The twist-and-pull tiller of a small boat motor needs its inner member. Distances are from the middle of the front bearing, outward positive.

- Two plastic bearings, 19.25 mm bore and 3.7 mm wide, at 0 and -67.6 mm.
- A loose ring, 19.2 mm bore, sits against a shoulder at 8.5 mm and takes inward push.
- At the inner end, -70 mm, a throttle cam plugs in with a 14.9 mm spigot and is held by a 4 mm spring pin at -62 mm.
- A hand sleeve, 20.4 mm bore, slides over the outside by 100 mm. Its 4 mm cross pin, at 28 mm when pushed in, must turn this part and stop the travel at both ends. The sleeve then reaches from 14.5 to 189 mm.
- The sleeve should stay where it is put, by light friction.
- Load: 150 N across, at 262 mm with the sleeve out.
- Rain and sun. 4,000 a year.

At the front bearing the load makes 150 N × 262 mm = 39 Nm. A stock tube of 20 × 2.5 mm, turned to 19 mm there, has a section modulus of 412 mm³, so it sees about 95 MPa. 6061-T6 yields near 275 MPa, and the tube stays light. Turning the journal also makes the shoulder for the ring at no extra cost.

The stock bore of 15 mm takes the cam's spigot. A 4 mm hole is reamed through both walls for its pin.

For the sleeve's pin I mill a slot through both walls, 4.2 mm wide and 100 mm between the centres of its round ends. It passes the twist and its ends stop the travel. The tube is 256 mm long, so with the sleeve fully out some 71 mm still overlap. Near the outer end, a groove holds an O-ring of 2 mm cord, squeezed about 17% in the sleeve, for the friction. Anodising protects it from the weather.

The part in CadQuery (millimetres):

```python
"""Tiller tube. The middle of the front bearing is at x = -117, and outward is toward -x."""

import cadquery as cq

TILLER_D, TILLER_WALL, TILLER_FROM, TILLER_TO, JOURNAL_D, JOURNAL_FROM = 20, 2.5, -303, -47, 19, -125.5
CAM_PIN_X, KEY_X, KEY_D, REACH, DRAG_RING_X = -55, -145, 4, 100, -295

TILLER = [
    (TILLER_FROM, TILLER_D / 2 - 0.6),
    (TILLER_FROM + 1.5, TILLER_D / 2),
    (JOURNAL_FROM, TILLER_D / 2),
    (JOURNAL_FROM, JOURNAL_D / 2),
    (TILLER_TO - 0.5, JOURNAL_D / 2),
    (TILLER_TO, JOURNAL_D / 2 - 0.5),
]
DRAG_GROOVE = (17.1, 2.6)

bore, (floor, width) = TILLER_D / 2 - TILLER_WALL, DRAG_GROOVE

tube = (
    cq.Workplane("XY")
    .polyline([(TILLER_FROM, bore), *TILLER, (TILLER_TO, bore)])
    .close()
    .revolve(360, (0, 0, 0), (1, 0, 0))
)

drag_groove = (
    cq.Workplane("YZ", origin=(DRAG_RING_X - width / 2, 0, 0))
    .circle(TILLER_D)
    .circle(floor / 2)
    .extrude(width)
)

key_slot = (
    cq.Workplane("XY")
    .center(KEY_X - REACH / 2, 0)
    .slot2D(REACH + KEY_D + 0.2, KEY_D + 0.2)
    .extrude(TILLER_D, both=True)
)

cam_pin_hole = (
    cq.Workplane("XY")
    .center(CAM_PIN_X, 0)
    .circle(KEY_D / 2)
    .extrude(TILLER_D, both=True)
)

result = tube.cut(drag_groove).cut(key_slot).cut(cam_pin_hole)
```
